Two folding propeller blades pivot between a drone's hub and the part wanted here, which supports the upper ends of their pivot screws. From the hub's centre, the pivots lie at x ±46. The part rests on a block 46 long and 44 wide, through which M6 screws pass at (±15, ±12).

Each pivot has a 10 mm shoulder that ends 6.8 above the block's top, under a 16 mm head. A flat washer over the blade root lies 0.2 below that top. On it goes a wave spring, 20 x 32 mm, which must be squeezed to a height of 1.0 to give the blade its friction. At 2,400 rpm each blade pulls outward with 5.3 kN, of which about half comes here. It works outdoors. Yearly need: 400.

The pull decides the material: it comes and goes with every flight, so I take 7075 and mill the cap from plate. Bare, this alloy pits outdoors, so the cap is anodised. It is 6.8 thick, which brings its top level with the end of the shoulders.

Recesses 32.5 wide and 0.8 deep hold the wave springs; with the 0.2 gap below they leave exactly 1.0. That leaves 6.0 mm of reamed 10 mm hole to bear on each shoulder: 2,650 N over 60 mm² is 44 MPa. Across the pivot hole, about 209 mm² remains, at 13 MPa.

The outline is a slot shape 44 wide, as wide as the block. Between the screws it narrows to 34 with round cuts, which saves weight where the section can spare it and still leaves about 7 beside each screw hole. The upper edge has a 2 mm chamfer.

The model, in CadQuery:

```python
"""Hub cap."""

import cadquery as cq

BELL_CROWN = [(67, 70), (52, 70), (50, 72), (30, 72), (28, 76)]  # radius and height of the steps on top of the motor; the hub stands on the last
HUB_Z = BELL_CROWN[-1][1]
HUB_W = 44
HUB_JAW = 17
HUB_SCREW = (15, 12)
HUB_CAP_CHAMFER, HUB_WAIST, HUB_WAIST_R = 2, 34, 14
BLADE_PIVOT, BLADE_BOLT_D, BLADE_WASHER = 46, 10, (38, 1)
BLADE_SHOULDER, SHOULDER_SEAT, BLADE_FLOAT, WAVE_SEAT = 25, 3, 0.2, (32.5, 0.8)
ROOT_T = 13
ROOT_Z = HUB_Z + HUB_JAW + BLADE_WASHER[1] + ROOT_T / 2
CAP_Z = ROOT_Z + ROOT_T / 2 + BLADE_WASHER[1] + BLADE_FLOAT
HUB_CAP_T = round(HUB_Z + HUB_JAW - SHOULDER_SEAT + BLADE_SHOULDER - CAP_Z, 1)
THREAD = {3: (0.5, 3.4, 5.5, 2.5, 5.5, 4.5), 4: (0.7, 4.5, 7, 3, 7, 5), 5: (0.8, 5.5, 8.5, 4, 8, 6.2),
          6: (1, 6.6, 10, 5, 10, 7), 8: (1.25, 9, 13, 6, 13, 9.5), 10: (1.5, 11, 16, 8, 16, 11.4)}
SIDES = (1, -1)
CORNERS = ((1, 1), (-1, 1), (-1, -1), (1, -1))

HUB_SCREWS = [(a * HUB_SCREW[0], b * HUB_SCREW[1]) for a, b in CORNERS]
PIVOTS = [(s * BLADE_PIVOT, 0) for s in SIDES]


def make_hub_cap():
    return (
        cq.Workplane("XY")
        .slot2D(2 * BLADE_PIVOT + HUB_W, HUB_W)
        .extrude(HUB_CAP_T)
        .pushPoints([(0, s * (HUB_WAIST / 2 + HUB_WAIST_R)) for s in SIDES])
        .circle(HUB_WAIST_R)
        .cutBlind(HUB_CAP_T)
        .faces(">Z")
        .edges()
        .chamfer(HUB_CAP_CHAMFER)
        .pushPoints(HUB_SCREWS)
        .circle(THREAD[6][1] / 2)
        .cutBlind(HUB_CAP_T)
        .pushPoints(PIVOTS)
        .circle(BLADE_BOLT_D / 2)
        .cutBlind(HUB_CAP_T)
        .pushPoints(PIVOTS)
        .circle(WAVE_SEAT[0] / 2)
        .cutBlind(WAVE_SEAT[1])
    )


result = make_hub_cap()
```
